Clamp the outer rings of a ball screw's bearing pair in their block, and take the blow when the cylinder runs onto its lower buffer. 300 a year; greased, enclosed.

Datum: top of the upper bearing's outer ring, on the screw axis.
- Bearings: 42 mm outside. The pair can be up to 0.5 mm narrower than nominal and must still be clamped. The inner rings turn and must stay free.
- Block: a 63 mm recess with its floor at 1.2 mm and its rim at 8 mm. Four M5 threads, 13 mm deep, on a 52 mm circle.
- The barrel's 63 mm bore starts at the rim and needs centring.
- The 20 mm screw passes through.
- A polyurethane buffer, 54 × 44 mm, comes down to 14 mm at the end of the stroke and can press with about 17 kN. It needs a flat face.
- The screw can pull up with 4.3 kN.

One turned C45 disc does three jobs. Its flange, 62.9 mm across and 9 mm thick, sits in the block's recess and stands 3 mm out of it, so it centres the barrel too. It leaves the buffer 3 mm before contact.

A 2 mm nose, 41.6 mm across, presses on the bearing. The flange then stands 0.8 mm above the recess floor. With a pair 0.5 mm too narrow, 0.3 mm is left and the nose still clamps. A 35 mm relief, 1.5 mm deep, keeps the nose off the inner ring.

The buffer's 17 kN passes through that narrow ring of contact, about 330 mm², at 51 MPa, which steel takes easily. The heads of the four M5 screws are sunk 5 mm, level with the top, so the buffer meets a flat face. Upward pull gives each screw 1.1 kN. The 23 mm bore clears the ball screw by 1.5 mm all round.

CAD program (CadQuery, mm):

```python
"""Bearing retainer. z = 0 is the flange's underside, 2 mm above the top of the bearing's outer ring."""

import cadquery as cq

CLEAR = {4: 4.5, 5: 5.5, 6: 6.6, 8: 9}
LEAD_IN = 0.5  # chamfer of bores and spigots
BARREL_BORE = 63
THRUST = dict(bore=15, split=27, outside=42, width=13)  # angular contact bearings 7302, back to back
RETAINER_D, RETAINER_T, RETAINER_NOSE, RETAINER_BORE, RETAINER_PCD = BARREL_BORE - 0.1, 9, 2, 23, 52
RETAINER_SINK_D = 9
RETAINER_SINK = 5
RETAINER_SCREWS = [(RETAINER_PCD / 2 * c, RETAINER_PCD / 2 * s) for c, s in ((1, 0), (0, 1), (-1, 0), (0, -1))]

RETAINER_NOSE_D = THRUST["outside"] - 0.4
RETAINER_RELIEF_D, RETAINER_RELIEF = 35, 1.5  # the nose bears on the outer ring alone

retainer = (
    cq.Workplane("XY")
    .circle(RETAINER_D / 2)
    .extrude(RETAINER_T)
    .edges("%CIRCLE")
    .chamfer(LEAD_IN)
    .faces("<Z")
    .workplane()
    .circle(RETAINER_NOSE_D / 2)
    .extrude(RETAINER_NOSE)
    .faces("<Z")
    .edges()
    .chamfer(LEAD_IN)
    .faces("<Z")
    .workplane()
    .cboreHole(RETAINER_BORE, RETAINER_RELIEF_D, RETAINER_RELIEF)
    .faces(">Z")
    .workplane()
    .pushPoints(RETAINER_SCREWS)
    .cboreHole(CLEAR[5], RETAINER_SINK_D, RETAINER_SINK)
)

result = retainer
```
